Ten a year, for the right thigh of a powered exoskeleton: the member that carries the knee drive and runs up the leg to meet a sliding spring tongue.

Datum is the knee axis, heights upward. The drive's housing has a 56 mm pilot and eight M3 threads on an 85 mm circle, the first 22.5 degrees from level. Everything above is centred on a line 12 mm ahead of the axis:
- four guides for the tongue, each with M3 screws 27 mm either side, at heights 87, 148, 220 and 281;
- strap studs, M4, 27 mm either side, at 113, 184 and 255;
- 5 mm stop bushes, 5 mm either side, at 148 and 220, which come through;
- a cable tied down between 55 and 80.

It passes 15 N m fore and aft. When the hip spreads, it must bend sideways with the tongue, by up to 40 degrees over its upper 200 mm. Its outer face stays flat, with no more than 1.5 mm of thickness under the straps.

The plate must be stiff on edge and soft sideways, which calls for thin, wide spring sheet. I take 301 stainless, 1 mm thick and 66 mm wide along the guides. It must be rolled super full hard: soft 301 yields at about 205 MPa and would stay bent. Bent evenly by 40 degrees over 204 mm, it has a radius of 292 mm. The strain is 0.5 / 292 = 0.17%, or about 330 MPa. The real curve will be less even, so it needs a bench test.

Toward the knee it narrows to 52 mm, then widens into a disc of 98 mm round the drive. The weakest section on edge is the narrow part at the lowest tie slot: 15 N m over 444 mm³ makes 34 MPa. The limit on edge is not stress but buckling. With EI = 0.93 and GJ = 1.52 N m², averaged over the bush slots and the narrow foot, the 237 mm above the disc, held upright at both ends, go sideways at π / 0.237 x √(0.93 x 1.52), or about 16 N m, which leaves little to spare. With the upper end loose it is half that, less than the drive's 15 N m. The tongue beside it helps, but the drive may only be powered with the thigh straps closed, and the bench test must load the plate on edge too.

A bore of 56.2 mm centres it on the pilot. The stop bushes pass through upright slots of 56 x 5.4 mm, long enough for grit to fall out. Three cross slots take the cable's ties. All of it is one flat outline, laser cut, then brushed and blackened.

CAD program (build123d, mm):

```python
"""Lower thigh plate right."""

import functools
import math
from build123d import *

THIGH = 445
CLEAR = {2: 2.4, 3: 3.4, 4: 4.5}
CASE_R = 49
PILOT_R = 28
MOUNT_R, MOUNT_ANGLES = 42.5, [22.5 + 45 * k for k in range(8)]  # eight M3 on an 85 circle
STRUT_X, STRUT_W = -12, 66
LOWER_T = 1
GUIDE_Y, GUIDE_L = -261, 204
EDGE_X, EDGE_ROWS, STUD_ROWS = 27, (-97, -36, 36, 97), (-71, 0, 71)
STOP_PIN_X, PLATE_SLOT, PLATE_SLOT_DROP = 5, (56, 5.4), 17
TIE_SLOT, TIE_SLOT_ROWS = (13, 3), (-368, -378, -388)


def polar(r, angle, about=(0, 0)):
    return about[0] + r * math.cos(math.radians(angle)), about[1] + r * math.sin(math.radians(angle))


def circle_of(r, angles, z=0):
    return [(*polar(r, angle), z) for angle in angles]


def in_place(shape, place=Location(), mirrored=None):
    """The shape as a piece in new coordinates, mirrored about a plane if one is given."""
    with BuildPart() as part:
        add(shape.moved(place))
        if mirrored:
            mirror(about=mirrored, mode=Mode.REPLACE)
    return part.part


def guide_holes(rows, x=STRUT_X, y=GUIDE_Y):
    return [(x + way * EDGE_X, y + row) for way in (-1, 1) for row in rows]


STOP_ROWS = EDGE_ROWS[2], EDGE_ROWS[1]
STOP_PINS = [[(STRUT_X + way * STOP_PIN_X, GUIDE_Y + row) for way in (-1, 1)] for row in STOP_ROWS]


def lower_plate_outline():
    """About the knee's axis."""
    front, rear, top, end = STRUT_X - STRUT_W / 2, STRUT_X + STRUT_W / 2, THIGH + GUIDE_Y + GUIDE_L / 2, THIGH + GUIDE_Y - GUIDE_L / 2
    with BuildSketch() as outline:
        Polygon((front, top), (front, end), (front + 6, end - 20), (front + 6, 0), (rear - 8, 0), (rear - 8, end - 20), (rear, end), (rear, top), align=None)
        Circle(CASE_R)
        fillet(outline.vertices().filter_by(lambda v: 1 < v.Y < top - 1), 12)
        fillet(outline.vertices().group_by(Axis.Y)[-1], 4)
    return outline.sketch


@functools.cache
def make_lower_plate_left():
    with BuildPart() as plate:
        with BuildSketch():
            add(lower_plate_outline())
            Circle(PILOT_R + 0.1, mode=Mode.SUBTRACT)
            with Locations(*[(x, THIGH + y - PLATE_SLOT_DROP) for pair in STOP_PINS for x, y in pair]):
                SlotOverall(*PLATE_SLOT, rotation=90, mode=Mode.SUBTRACT)  # the stop bushes pass them, and grit falls out
            with Locations(*[(STRUT_X, THIGH + y) for y in TIE_SLOT_ROWS]):
                SlotOverall(*TIE_SLOT, mode=Mode.SUBTRACT)
        extrude(amount=-LOWER_T)
        with Locations(*circle_of(MOUNT_R, MOUNT_ANGLES), *guide_holes(EDGE_ROWS, y=THIGH + GUIDE_Y)):
            Hole(CLEAR[3] / 2)
        with Locations(*guide_holes(STUD_ROWS, y=THIGH + GUIDE_Y)):
            Hole(CLEAR[4] / 2)
    return plate.part


shape = make_lower_plate_left()

result = in_place(shape, mirrored=Plane.YZ)
```
